Frame inside a powered hand's palm. x to thumb, y to palm, z to fingers; mm.

- Wrist: 6 mm pin along x at y 0, z 20; forearm lug fills x -5 to 8, and the 3 mm lock plate pinned to it, 14.2 in radius about the pin, x -8 to -5; parallel 4 mm lock bolt at z 30.5. Carries 3 N m.
- Main drive: 42 across, axis along y at x -7, z 74, face at y 4, 30 mm spigot, five M2.5 on 18.5 radius.
- Index and middle knuckles: 4 mm pins along x in 5.5 mm bushes, y -5, z 110, centred x 10 and -12; 220 N each.
- Thumb bush: 10 x 8, axis through (5, 12.1, 55), 15° off z, lower end toward thumb; bush 14 to 22 below that point. On the same axis the worm wheel, 15.7 in radius, 8 to 14 below that point, and above the wheel the thumb's carrier, 13 across.
- Worm: 16.3 long, 3 mm shaft square to that axis and to y, through (7.8, -7.3, 44.4); 140 N thrust both ways.
- Sliding plate's guides: M3 at x -17, z 48 and x -23, z 93.5. Its slide pad: 3 mm shank at x 3, z 96.8.
- Worm's motor: 12 across, 22 long, on the worm's axis, on the side away from the thumb; M7 x 0.5 nose, 2.4 long.
- Bracket of the ring and little fingers: countersunk M2.5 at x -30, z 84 and x -31.7, z 73.
- At the wrist: M4 ball plunger behind the lock bolt at x 10.75; two springs' 1.6 mm legs at x ±14.6, y -6.5.
- Thumb's stop pin: 2.5 mm, parallel to the bush, 8 from its axis, at y 12.1 on the side away from the thumb.
- Palm shells: 2.2 mm screws pass at x -35, z 53; x -29, z 43; x 18.5, z 89. Board and back cover: M2 at x -24.5, z 52; x 16.5, z 54; x 15.5, z 81.5; board's face at y -14.
- 300 yearly.

Fingers and thumb work from one drive, and the wrist carries them all, so their axes must keep their places under load. I mill them into one block of 7075 and spare the joints between brackets.

The base is a plate 3 mm thick, from y 4 to 7, with a 30.3 mm hole for the drive's spigot. The drive bolts to its back and the sliding plate runs in front of it. Ribs behind the plate stiffen it toward the knuckles and toward the wrist, where the bending is.

Each knuckle is a post 8 mm wide, which takes two bushes: 220 N / (4 x 8 mm²) = 7 MPa. The wrist fork has cheeks 5.4 mm thick, 0.1 mm clear of the lug and its lock plate.

Two walls 16.4 mm apart enclose the worm and take its thrust in either direction, so the little motor's bearings don't. The bores on the leaning axis need an angle plate and a jig. Hard anodising protects the faces that the worm and the lock bolt rub.

The part in CadQuery (millimetres):

```python
"""Chassis. Wrist fork, motor plate, thumb bearing and two knuckles in one piece."""

import math
import cadquery as cq

PIN_FIT = 0.02  # a hole under the pin that is pressed into it
LEAD = 0.3  # lead-in chamfer
CLEAR = {1.6: 1.8, 2: 2.4, 2.5: 2.9, 3: 3.4, 4: 4.5}  # ISO 273 clearance holes
DOWEL_D = 2.5
WRIST_Z = 20
BARREL_R = 7
WRIST_PIN_D = 6
LUG_X = (-5, 8)
FORK_HALF = 13.5
FORK_SHOULDER = 33.3
FORK_ROOF = 34.6
CATCH_R = 10.5
CATCH_D = 4
WRIST_WIRE, WRIST_COIL_R, WRIST_SPRING_X = 1.6, 6.5, 14.6
SPRING_PAD = (16.7, -8.7, -4.2, 28, 32.2)  # x, y, y, z, z
CHASSIS_Y, RIB_Y, RIB_TOP = (4, 7), -1, 100
DRIVE_AT = (-7, 74)
DRIVE_D = 42
DRIVE_SCREW_R = 18.5
DRIVE_PILOT = 30
GUIDES = [(-17, 48), (-23, 93.5)]
SLIDE_PAD = (3, 96.8)
KNUCKLE_BUSH = (4, 5.5, 4)
CARRIER_BUSH = (8, 10, 8)
KNUCKLE_W, KNUCKLE_R = 2 * KNUCKLE_BUSH[2], 4.3
OUTRIGGER_SCREWS = [(-30, 84), (-31.7, 73)]
THUMB_AT = (5, 12.1, 55)
THUMB_AXIS_TILT = 75
THUMB_AXIS = cq.Location(THUMB_AT, (0, 1, 0), THUMB_AXIS_TILT)  # x down the swing axis, z along the worm
WORM_MODULE = 0.8
WHEEL_TEETH = 36
WORM_PITCH_D = 10
WHEEL_X = (8, 14)
WORM_BORE = 3
WORM_WALLS = (-13.2, -8.2, 8.2, 11)
WORM_AT = (sum(WHEEL_X) / 2, -(WORM_MODULE * WHEEL_TEETH + WORM_PITCH_D) / 2)
HOUSING_R = 6.3
SWING_PIN_R = 8
HOUSING_X = (WHEEL_X[1] + 0.05, WHEEL_X[1] + 0.05 + CARRIER_BUSH[2])
THUMB_MOTOR_D, THUMB_MOTOR_LENGTH, MOTOR_NOSE = 12, 22, (7, 0.5, 2.4)  # its thread: diameter, pitch, length
MOTOR_LANE_Y = -3
HAND_BOARD_Y = -14
COVER_SCREWS = [(-24.5, 52), (16.5, 54), (15.5, 81.5)]
SHELL_SCREWS = [(-35, 53), (-29, 43), (18.5, 89)]
KNUCKLE_Y = -5
KNUCKLES = {"index": (10, 110), "middle": (-12, 110), "ring": (-31, 101), "little": (-42, 89)}  # x, z


def polar(radius, angle, about=(0, 0)):
    return (about[0] + radius * math.cos(math.radians(angle)), about[1] + radius * math.sin(math.radians(angle)))


def heading(a, b):
    return math.degrees(math.atan2(b[1] - a[1], b[0] - a[0]))


def wrap(*circles):
    """The outline that runs anticlockwise round circles (x, y, r); a negative r is a hollow, 0 a corner."""
    runs = []
    for a, b in zip(circles, circles[1:] + circles[:1]):
        side = heading(a, b) - math.degrees(math.acos((a[2] - b[2]) / math.dist(a[:2], b[:2])))
        runs.append((polar(a[2], side, a), polar(b[2], side, b), side))
    sketch = cq.Sketch()
    for k, circle in enumerate(circles):
        (_, arrive, before), (leave, end, after) = runs[k - 1], runs[k]
        if circle[2]:
            sweep = (after - before) % 360 - 360 * (circle[2] < 0)
            sketch = sketch.arc(arrive, polar(circle[2], before + sweep / 2, circle), leave)
        sketch = sketch.segment(leave, end)
    return sketch.assemble()


def outline(*corners):
    """A polygon through corners (x, y) or (x, y, corner radius)."""
    circles = []
    for k, corner in enumerate(corners):
        way_in, way_out = heading(corners[k - 1], corner), heading(corner, corners[(k + 1) % len(corners)])
        bend = (way_out - way_in + 180) % 360 - 180
        r = math.copysign(corner[2], bend) if len(corner) > 2 else 0
        circles.append((*polar(r / math.cos(math.radians(bend / 2)), way_in + bend / 2 + 90, corner), r))
    return wrap(*circles)


def oblong(x0, x1, y0, y1):
    return outline((x0, y0), (x1, y0), (x1, y1), (x0, y1))


def across(axis, start, end):
    """The workplane to extrude from start to end: (y, z) across X, (x, z) across Y, (x, y) across Z."""
    return {
        "X": cq.Workplane("YZ", origin=(start, 0, 0)),
        "Y": cq.Workplane("XZ", origin=(0, end, 0)),  # its normal is -y
        "Z": cq.Workplane("XY", origin=(0, 0, start)),
    }[axis]


def prism(sketch, start, end, axis):
    return across(axis, start, end).placeSketch(sketch).extrude(end - start)


def holes(d, places, start, end, axis="Z"):
    return across(axis, start, end).pushPoints(places).circle(d / 2).extrude(end - start)


def sink(d, at, way):
    """A 90 degree countersink of diameter d."""
    return cq.Solid.makeCone(d / 2, 0, d / 2, cq.Vector(*at), cq.Vector(*way))


def ring_of(radius, count, first=0, about=(0, 0)):
    return [polar(radius, first + 360 * k / count, about) for k in range(count)]


SCREW_HEADS = {  # diameter, height
    "ISO10642": {2.5: (5.6, 1.55)},
}
SPRING_HEADS = [(side * WRIST_SPRING_X, -WRIST_COIL_R) for side in (1, -1)]
CATCH_DETENT_X = (LUG_X[1] + FORK_HALF) / 2
THUMB_PLAN = cq.Location((THUMB_AT[0], THUMB_AT[2], 0), (0, 0, 1), -THUMB_AXIS_TILT)  # from the thumb unit's (x, z) to the hand's
DRIVE_SCREWS = ring_of(DRIVE_SCREW_R, 5, 54, DRIVE_AT)
CHASSIS_SINKS, STANDOFFS = DRIVE_SCREWS + OUTRIGGER_SCREWS, COVER_SCREWS[::2]
SINK_D = SCREW_HEADS["ISO10642"][2.5][0]
FORK_INSIDE, WALL_Y, CARRIER_LANE, CLIP_LANE = LUG_X[1] + 0.1, (-12.4, -11), (4.6, 5.2), (4.2, 4.6)  # lanes: half width or width, floor
SWING_PIN = (0, -SWING_PIN_R)


def on_chassis(x, z, r=0):
    return (*(THUMB_PLAN * cq.Location((x, z, 0))).toTuple()[0][:2], r)


def thumb_oblong(x0, x1, z0, z1, r=0):
    """An oblong in the thumb unit's (x, z)."""
    return outline(on_chassis(x0, z0, r), on_chassis(x1, z0, r), on_chassis(x1, z1, r), on_chassis(x0, z1, r))


def on_thumb(part):
    return part.val().moved(THUMB_AXIS)


(index_x, knuckle_z), (middle_x, _), half = KNUCKLES["index"], KNUCKLES["middle"], KNUCKLE_W / 2
back, front = CHASSIS_Y
near, near_face, far_face, far = WORM_WALLS
pad_x, pad_back, pad_front, *pad_z = SPRING_PAD
fork = [(-FORK_HALF, WRIST_Z), (-FORK_INSIDE, WRIST_Z), (-FORK_INSIDE, FORK_ROOF), (FORK_INSIDE, FORK_ROOF), (FORK_INSIDE, WRIST_Z), (FORK_HALF, WRIST_Z),
        (FORK_HALF, 34.5, 2.1), on_chassis(HOUSING_X[1], HOUSING_R), on_chassis(19, far)]  # fmt: skip
plate = outline(*fork, on_chassis(8, far, 4), (19.3, 53.5, 2), (16, 60, 6), (16, 76, 6), (22.5, 89.5, 3), (index_x + half, 95, 3), (index_x + half, RIB_TOP),
                (middle_x - half, RIB_TOP), (-25, 97, 4), (-33.5, 86, 4), (-35.3, 72, 4), (-30, 63, 4), (-38.8, 54, 3), (-31, 39.5, 3), (-FORK_HALF, 38, 3))  # fmt: skip
thumb_rib = outline(*fork, on_chassis(2, far), on_chassis(2, -19, 2.1), (-FORK_HALF, 46))
knuckle_rib = (
    outline((middle_x - half, 90), (index_x + half, 86), (index_x + half, RIB_TOP), (middle_x - half, RIB_TOP))
    .push([DRIVE_AT])
    .circle((DRIVE_D + 1) / 2, mode="s")
)
foot = front - THUMB_AT[1]
housing = wrap((foot, -SWING_PIN_R - 2.5, 0), (*SWING_PIN, 2.5), (0, 0, HOUSING_R), (foot, HOUSING_R, 0))

chassis = (
    prism(plate, back, front, "Y")
    .union(prism(thumb_rib, RIB_Y, back, "Y"))
    .union(prism(knuckle_rib, KNUCKLE_Y - KNUCKLE_R, back, "Y"))
)

# knuckles, with rounded roots between them
root_r = 2.1
dip = root_r * (1 - math.sqrt(0.5))
for x, side in ((middle_x, 1), (index_x, -1)):
    face_x = x + side * half
    root = (
        across("Y", KNUCKLE_Y - KNUCKLE_R, KNUCKLE_Y + KNUCKLE_R)
        .moveTo(x, RIB_TOP)
        .lineTo(face_x + side * root_r, RIB_TOP)
        .threePointArc((face_x + side * dip, RIB_TOP + dip), (face_x, RIB_TOP + root_r))
        .lineTo(face_x, RIB_TOP + 3)
        .lineTo(x, RIB_TOP + 3)
        .close()
        .extrude(2 * KNUCKLE_R)
    )
    chassis = chassis.union(root)
post = (
    wrap((KNUCKLE_Y - KNUCKLE_R, RIB_TOP, 0), (KNUCKLE_Y + KNUCKLE_R, RIB_TOP, 0), (KNUCKLE_Y, knuckle_z, KNUCKLE_R))
    .push([(KNUCKLE_Y, knuckle_z)])
    .circle(KNUCKLE_BUSH[1] / 2, mode="s")
)
for x in (index_x, middle_x):
    chassis = chassis.union(prism(post, x - half, x + half, "X"))

# wrist fork
arm = wrap((0, WRIST_Z, BARREL_R), (BARREL_R, FORK_SHOULDER, 0), (-BARREL_R, FORK_SHOULDER, 0))
spring_pad = oblong(pad_back, pad_front, *pad_z)
for side in (-1, 1):
    chassis = chassis.union(prism(arm, *sorted((side * FORK_INSIDE, side * FORK_HALF)), "X"))
    chassis = chassis.union(prism(spring_pad, *sorted((side * (FORK_HALF - 0.5), side * pad_x)), "X"))  # takes a spring's leg

# thumb bearing
cover_post = wrap((*COVER_SCREWS[1], 2.1), on_chassis(2, far_face), on_chassis(7, far_face), on_chassis(7, far))
lane = [WORM_AT[0] + side * (THUMB_MOTOR_D / 2 + 0.3) for side in (-1, 1)]
carrier_lane = prism(thumb_oblong(-40, WHEEL_X[0], -CARRIER_LANE[0], CARRIER_LANE[0]), CARRIER_LANE[1], front, "Y").intersect(
    prism(oblong(-20, 20, 0, DRIVE_AT[1]), CARRIER_LANE[1], front, "Y")
)
chassis = (
    chassis.union(prism(thumb_oblong(2, 17, near, near_face), WALL_Y[0], RIB_Y, "Y"))  # two walls take the worm's thrust
    .union(prism(thumb_oblong(2, 19, far_face, far), WALL_Y[1], RIB_Y, "Y"))
    .union(prism(cover_post, HAND_BOARD_Y, back, "Y"))
    .union(on_thumb(prism(housing.push([SWING_PIN]).circle((DOWEL_D - PIN_FIT) / 2, mode="s"), *HOUSING_X, "X")))
    .cut(prism(thumb_oblong(WHEEL_X[0] - 0.2, HOUSING_X[0], -16, 20, 2.1), RIB_Y - 0.6, front, "Y"))  # for the worm wheel
    .cut(carrier_lane)
    .cut(prism(thumb_oblong(HOUSING_X[1], HOUSING_X[1] + CLIP_LANE[0], -7, 10), CLIP_LANE[1], front, "Y"))
    .cut(prism(thumb_oblong(*lane, near - THUMB_MOTOR_LENGTH, near - 1), pad_back, MOTOR_LANE_Y, "Y"))  # for the thumb motor
    .cut(on_thumb(holes(CARRIER_BUSH[1], [(0, 0)], *HOUSING_X, "X")))
    .cut(on_thumb(holes(WORM_BORE, [WORM_AT], near, far)))
    .cut(on_thumb(holes(MOTOR_NOSE[0], [WORM_AT], near, near + MOTOR_NOSE[2] + 0.8)))
)

# holes in the plate
chassis = (
    chassis.cut(holes(DRIVE_PILOT + 0.3, [DRIVE_AT], back, front, "Y"))  # the countersunk screws centre the drive
    .cut(holes(CLEAR[2.5], CHASSIS_SINKS, back, front, "Y"))
)
for x, z in CHASSIS_SINKS:
    chassis = chassis.cut(sink(SINK_D, (x, front, z), (0, -1, 0)))
chassis = (
    chassis.cut(holes(3, GUIDES, back, front, "Y"))
    .cut(holes(3, [SLIDE_PAD], front - 4, front, "Y"))
    .cut(holes(2.5, SHELL_SCREWS, back, front, "Y"))
    .cut(holes(2, STANDOFFS, back, front, "Y"))
    .cut(holes(2, COVER_SCREWS[1:2], HAND_BOARD_Y, HAND_BOARD_Y + 5, "Y"))
    .cut(holes(1.6, COVER_SCREWS[1:2], HAND_BOARD_Y, HAND_BOARD_Y + 6, "Y"))
)

# holes in the fork
chassis = (
    chassis.cut(holes(WRIST_PIN_D - PIN_FIT, [(0, WRIST_Z)], -FORK_HALF, FORK_HALF, "X"))
    .cut(sink(WRIST_PIN_D + 2 * LEAD, (FORK_HALF, 0, WRIST_Z), (-1, 0, 0)))
    .cut(holes(CATCH_D, [(0, WRIST_Z + CATCH_R)], -FORK_HALF, FORK_HALF, "X"))
    .cut(holes(4, [(CATCH_DETENT_X, WRIST_Z + CATCH_R)], pad_back, -1, "Y"))  # M4, for the ball plunger
    .cut(holes(WRIST_WIRE + 0.1, SPRING_HEADS, *pad_z))
)

result = chassis
```
